- Closes a paint canister and carries its suction and return fittings.
- Datum: the neck's sealing rim, z = 0, on its axis.
- Neck: Ø66, wall 1.8. Right-hand ridge to Ø71, pitch 6, 3 wide at the root, flanks 15 degrees, its middle running from z = −19 to −4. The canister's shoulder lies at z = −31. From it a Ø69 collar rises round the neck to z = −26 and tapers into the neck by −24.5.
- Two M14 x 1 bulkhead sockets, hexagon 17 above and nut 17 below, whose 15 mm wide elbows stand side by side.
- An air valve for a 4 mm hole in a 3.5 mm wall.
- Opened by hand at every filling; must not leak when the canister is tilted.
- Unscrewing moulds don't pay at this number.
- Annual need: 1,500.

PP resists paint and moulds cheaply. The thread is the problem, as a core that unscrews is ruled out. So the cap is moulded with a plain bore, and the lathe cuts the thread.

- **Thread:** the bore is opened to Ø72 and leaves a ridge down to Ø67. It overlaps the neck's ridge by 2 mm and fills a band 14 mm high. As the neck's ridge starts higher up, a little less than two turns bear.
- **Skirt:** Ø77 outside, which leaves about 2.5 mm of wall behind the thread. It ends 3 mm above the canister's shoulder.
- **Seal:** under the roof the moulded bore stays Ø66.6. It seats a 2 mm flat gasket and centres the neck's rim.
- **Fittings:** two Ø14.2 holes 30 mm apart leave room for elbows and nuts. The nuts stay inside the gasket.
- **Air:** the 4 mm hole sits 22 mm off the axis, square to the two fittings, in a roof 3.5 mm thick.

The part in FreeCAD (millimetres):

```python
"""Cap. The neck's axis is z, and its sealing rim lies at z = 371 (NECK_TOP)."""

import math
import FreeCAD as App
import Part
from FreeCAD import Vector


def tan(degrees):
    return math.tan(math.radians(degrees))


BULKHEAD_D = 14
NECK_TOP = 371
NECK_D = 66
NECK_PITCH = 6
NECK_THREAD = 2.5
CAP_D, CAP_Z, CAP_PORT = 77, (343, 376), 15


def turned(*profile):
    """A solid of revolution about z from (radius, z) corners."""
    points = [Vector(r, 0, z) for r, z in profile]
    face = Part.Face(Part.makePolygon(points + points[:1]))
    return face.revolve(Vector(0, 0, 0), Vector(0, 0, 1), 360)


def boss(d, z0, z1, draft):
    """A drafted round boss, d across at z1, that widens toward z0."""
    return Part.makeCone(d / 2 + (z1 - z0) * tan(draft), d / 2, z1 - z0, Vector(0, 0, z0))


THREAD_Z, THREAD_W, THREAD_FLANK, THREAD_PLAY = CAP_Z[0] + 9, 3, 15, 0.5  # width at the root, flank angle, radial play


def neck_thread(root, crest, z, turns):
    """A right-handed trapezoidal ridge between two radii, starting on +x at z. Its foot is sunk into the wall."""
    foot = root + math.copysign(0.5, root - crest)
    half = lambda r: THREAD_W / 2 - (r - root) * math.copysign(tan(THREAD_FLANK), crest - root)
    path = Part.makeHelix(NECK_PITCH, NECK_PITCH * turns, foot)
    path.translate(Vector(0, 0, z))
    profile = Part.makePolygon([
        Vector(foot, 0, z - half(foot)),
        Vector(crest, 0, z - half(crest)),
        Vector(crest, 0, z + half(crest)),
        Vector(foot, 0, z + half(foot)),
        Vector(foot, 0, z - half(foot)),
    ])
    return Part.Wire(path.Edges).makePipeShell([profile], True, True)


CAP_PORTS = [(0, CAP_PORT), (0, -CAP_PORT)]  # suction, return
CAP_BORE, CAP_UNDER, CAP_BAND = NECK_D + 2 * (NECK_THREAD + THREAD_PLAY), NECK_TOP + 1.5, (348, 362)  # the thread fills the band
CAP_THREAD_Z = THREAD_Z - THREAD_W + (NECK_THREAD + THREAD_PLAY) * tan(THREAD_FLANK) - 0.03  # its upper flank bears under the neck's first turn
CAP_GASKET, CAP_GASKET_T = (56, NECK_D + 0.6), 2  # its seat centres the neck's rim too
CAP_VENT, CAP_VENT_D = (22, 0), 4


def cap_form():
    form = turned(
        (0, CAP_Z[0]),
        (CAP_D / 2 + 0.3, CAP_Z[0]),
        (CAP_D / 2, CAP_Z[1] - 11),
        (CAP_D / 2 - 0.5, CAP_Z[1] - 10.5),
        (CAP_D / 2 - 0.7, CAP_Z[1]),
        (0, CAP_Z[1]),
    )
    rim = [e for e in form.Edges if e.CenterOfMass.z > CAP_Z[1] - 0.01]
    return form.makeFillet(2, rim)


def cap_shell(*rooms):
    cap = cap_form()
    for room in rooms:
        cap = cap.cut(room)
    port = boss(BULKHEAD_D + 0.2, CAP_UNDER, CAP_Z[1], 1)
    for x, y in CAP_PORTS:
        cap = cap.cut(port.translated(Vector(x, y, 0)))
    vent = Part.makeCylinder(CAP_VENT_D / 2, CAP_Z[1] - CAP_UNDER, Vector(*CAP_VENT, CAP_UNDER))
    return cap.cut(vent).removeSplitter()


def cap_moulded_bore():
    return boss(CAP_GASKET[1], CAP_Z[0], CAP_UNDER, 0.5)


bore = Part.makeCylinder(CAP_BORE / 2, CAP_UNDER - CAP_GASKET_T - CAP_Z[0], Vector(0, 0, CAP_Z[0]))
band = Part.makeCylinder(CAP_D / 2, CAP_BAND[1] - CAP_BAND[0], Vector(0, 0, CAP_BAND[0]))
thread = neck_thread(CAP_BORE / 2, NECK_D / 2 + THREAD_PLAY, CAP_THREAD_Z - NECK_PITCH, 4).common(band)

result = cap_shell(bore, cap_moulded_bore()).fuse(thread).removeSplitter()
Part.show(result)
```
